Design the block at the front end of a pulling oil cylinder that balances a robot's arm.

- It joins the cylinder tube (outside 76 mm, bore 63 mm) permanently, and holds a removable rod guide in line with it. The guide has a 104 mm flange, six M8 screws on an 86 mm circle and a 67 mm sealed spigot reaching 28 mm in. The spigot narrows to 50 mm between 15 and 28 mm from the flange. A 36 mm rod runs through the guide, which seals on it.
- Two accumulators, 132 mm across with M18 × 1.5 studs, lie beside the tube and point backwards.
- It also takes a gauge, a filling coupling, a burst disc and a bleed plug, all M16 × 1.5. All ports connect with the cylinder.
- Pressure: up to 380 bar.
- On one side, a wall stands 80 mm from the cylinder's axis.
- Yearly need: 500.

One block has to connect seven openings at 380 bar without pipes. It is 46 mm thick and flame-cut from S355 plate, which welds well to the tube. It has a rounded middle, 108 mm wide, and two arms 56 mm wide that reach 140 mm from the axis.

The accumulators sit at ±106 mm. That leaves 106 − 66 − 38 = 2 mm between them and the tube.

A 10 mm way is drilled down each arm from its end to the cylinder bore. It meets the guide's narrow part, so oil passes freely. The accumulator, gauge and filling ports meet these ways through 8 mm holes. The burst disc and bleed plug close the arms' ends. Every port has a milled sealing face, because a flame-cut edge won't seal.

The tube enters a 16 mm deep socket. The 67 mm guide seat is bored after welding, so that it lines up. Pressure on the guide pulls each M8 screw with 95 / 6 = 16 kN.

The part in build123d (millimetres):

```python
"""Manifold. x runs forward along the cylinder's axis, from the pivot at the cylinder's rear end; z is up, and the wall is on the +Y side."""

import math
from collections import namedtuple
from build123d import *

CENTRE = ((0, 0),)
PITCH = {3: 0.5, 4: 0.7, 5: 0.8, 6: 1, 8: 1.25, 10: 1.5, 12: 1.75, 16: 2, 20: 2.5, 24: 3}
STOCK = 4  # on the machined faces of castings; the ports in this plate set their own
LEAD = 0.5  # lead-in chamfers
RING_LEAD = 1.5, 2.6  # wide and long, where an O-ring enters a milled bore: 30 degrees, the flattest chamfer mill
Cut = namedtuple("Cut", "kind way level d depth spots cored pitch tilt sealed", defaults=(CENTRE, 0, 0, 0, False))
Screws = namedtuple("Screws", "size length way level grip spots")
Seat = namedtuple("Seat", "way level spot turn tilt", defaults=(0, 0))


def sign(way):
    return 1 if way[0] == "+" else -1


def point(way, level, spot=(0, 0)):
    place = list(spot)
    place.insert("XYZ".index(way[1]), level)
    return Vector(*place)


def side(way, level, spot=(0, 0)):
    """The plane at level that looks along way."""
    return Plane(point(way, level, spot), (0, 1, 0) if way[1] == "X" else (1, 0, 0), point(way, sign(way)))


def on(way, level, spot=(0, 0), turn=0, tilt=0):
    """Places a piece with its z along way."""
    return Rot(0, tilt, 0) * side(way, level, spot).location * Rot(0, 0, turn)


def polar(radius, angle, centre=(0, 0)):
    return centre[0] + radius * math.cos(math.radians(angle)), centre[1] + radius * math.sin(math.radians(angle))


def ring(d, count, start=0, centre=(0, 0), group=(0,)):
    """Spots on a bolt circle, singly or in groups."""
    return tuple(polar(d / 2, start + 360 * k / count + off, centre) for k in range(count) for off in group)


def faced(way, level, d, spots=CENTRE, cored=0, stock=STOCK + 1, tilt=0):
    return Cut("face", way, level + sign(way) * stock, d, stock, spots, cored, tilt=tilt)


def seated(seat, d, thread, depth, pitch=0, stock=STOCK + 1):
    """A spot face with a thread in its middle."""
    return [faced(seat.way, seat.level, d, (seat.spot,), stock=stock, tilt=seat.tilt), Cut("tap", seat.way, seat.level, thread, depth, (seat.spot,), pitch=pitch, tilt=seat.tilt)]


def tapped(screws, through=0):
    """The threads that a set of screws goes into: blind, or through a wall."""
    depth = (through or screws.length - screws.grip) + 2 * PITCH[screws.size]
    return Cut("tap", screws.way, screws.level - sign(screws.way) * screws.grip, screws.size, depth, screws.spots)


def cutter(cut):
    """What one feature takes away below z = 0."""
    r, pitch = cut.d / 2, cut.pitch or PITCH.get(cut.d, 0)
    if cut.kind == "tap":
        core, floor = r - pitch / 2, -cut.depth - 2 * pitch
        wall = [(r, 0), (r, -cut.depth), (core, -cut.depth), (core, floor), (0, floor - 0.36 * core)]
    elif cut.kind == "back":  # a ring behind a flange
        return spun([(cut.cored / 2, 0), (r, 0), (r, -cut.depth), (cut.cored / 2, -cut.depth)])
    elif cut.kind in ("bore", "ream"):
        wide, long = RING_LEAD if cut.sealed else (LEAD, LEAD)
        wall = [(r + wide, 0), (r, -long), (r, -cut.depth), (0, -cut.depth)]
    elif cut.kind == "notch":
        return spun([(0, 1), (r + 1, 1), (1, 1 - r), (1, -cut.depth), (0, -cut.depth - 0.36)])
    else:
        wall = [(r, 0), (r, -cut.depth), (0, -cut.depth - 0.36 * r * (cut.kind == "drill"))]
    return spun([(0, 0), *wall])


def pocket(cut):
    """A cutter of d covers the rectangle, or runs along the line, between two spots."""
    plane = side(cut.way, cut.level)
    a, b = (plane.to_local_coords(point(cut.way, cut.level, spot)) for spot in cut.spots)
    size = abs(a.X - b.X) + cut.d, abs(a.Y - b.Y) + cut.d
    with BuildSketch(plane) as mouth, Locations((a + b) / 2):
        if cut.kind == "pocket" and min(size) > cut.d + 0.01:
            RectangleRounded(*size, cut.d / 2)
        else:
            SlotCenterToCenter((b - a).length, cut.d, rotation=math.degrees(math.atan2(b.Y - a.Y, b.X - a.X)))
    return Solid.extrude(mouth.sketch.face(), plane.z_dir * -cut.depth)


def remove(*bodies):
    add(bodies, clean=False, mode=Mode.SUBTRACT)


def machine(cuts, place=Location()):
    """Takes machined features out of the part that is being built, one kind after the other."""
    for kinds in (("face", "pocket", "slot", "back"), ("sink",), ("bore", "ream"), ("drill", "notch"), ("tap",)):
        chosen = [cut for cut in cuts if cut.kind in kinds]
        tools = [pocket(cut) for cut in chosen if cut.kind in ("pocket", "slot")]
        tools += [cutter(cut).moved(on(cut.way, cut.level, spot, tilt=cut.tilt)) for cut in chosen if cut.kind not in ("pocket", "slot") for spot in cut.spots]
        if tools:
            remove(*(tool.moved(place) for tool in tools))


def outline(points):
    """A face through (x, y) or (x, y, corner radius)."""
    face = Face(Wire.make_polygon([p[:2] for p in points]))
    for p in points:
        if len(p) > 2 and p[2]:
            face = face.fillet_2d(p[2], [face.vertices().sort_by_distance((*p[:2], 0))[0]])
    return face


def spun(profile, place=Location()):
    """A solid of revolution about z through (radius, z) or (radius, z, corner radius)."""
    return Solid.revolve(Plane.XZ * outline(profile), 360, Axis.Z).moved(place)


MANIFOLD = (366, 412)  # along the cylinder from its rear pivot
GLAND_FLANGE = 18
GLAND_SCREWS = Screws(8, 35, "+X", MANIFOLD[1] + GLAND_FLANGE, GLAND_FLANGE, ring(86, 6))
BORE = 63
BARREL_START = 56
BARREL_WALL = 6.5
BARREL = (BORE + 2 * BARREL_WALL, BARREL_WALL, MANIFOLD[0] + 16 - BARREL_START)
MANIFOLD_ARM, SPOT_DEPTH = (28, 140), 2  # half width and reach; the ports' sealing faces lie this far under the cut edge
ACCUMULATORS, PORT_X = [Seat("-X", MANIFOLD[0] + 1, (0, z)) for z in (106, -106)], MANIFOLD[0] + 27
GAUGE, FILL_VALVE = (Seat("-Y", SPOT_DEPTH - MANIFOLD_ARM[0], (PORT_X, z)) for z in (76, -76))
BLEEDERS = [Seat(way, sign(way) * (MANIFOLD_ARM[1] - SPOT_DEPTH), (PORT_X, 0)) for way in ("+Z", "-Z")]
GLAND_BORE = BORE + 4
MANIFOLD_QUARTER = [(54, 26, 30), (MANIFOLD_ARM[0], 52, 12), (*MANIFOLD_ARM, 4)]
MANIFOLD_OUTLINE = [(way * y, way * z, r) for way in (1, -1) for y, z, r in [(y, -z, r) for y, z, r in MANIFOLD_QUARTER[::-1]] + MANIFOLD_QUARTER]
GLAND_SEAT = Cut("bore", "+X", MANIFOLD[1], GLAND_BORE, 31, sealed=True), tapped(GLAND_SCREWS)  # cut after welding, in line with the barrel, which is then honed through it


def pressure_ports(seats, face, thread, length, d, depth):
    """ISO 9974-1: a spot face and its thread, cut in one set-up, and the oil way behind them."""
    return tuple(cut for seat in seats for cut in (*seated(seat, face, thread, length, 1.5, SPOT_DEPTH + 2), Cut("drill", seat.way, seat.level, d, depth, (seat.spot,))))


MANIFOLD_CUTS = Cut("sink", "-X", MANIFOLD[0], BARREL[0] + 0.2, 16), *pressure_ports(ACCUMULATORS, 49, 18, 15, 8, 25)
SIDE_PORTS, END_PORTS = pressure_ports((GAUGE, FILL_VALVE), 28, 16, 13, 8, 26), pressure_ports(BLEEDERS, 28, 16, 13, 10, 108)

with BuildPart() as part:
    with BuildSketch(Plane.YZ.offset(MANIFOLD[0])):
        add(outline(MANIFOLD_OUTLINE))
    extrude(amount=MANIFOLD[1] - MANIFOLD[0])
    machine(MANIFOLD_CUTS + SIDE_PORTS + END_PORTS + GLAND_SEAT)

result = part.part
```
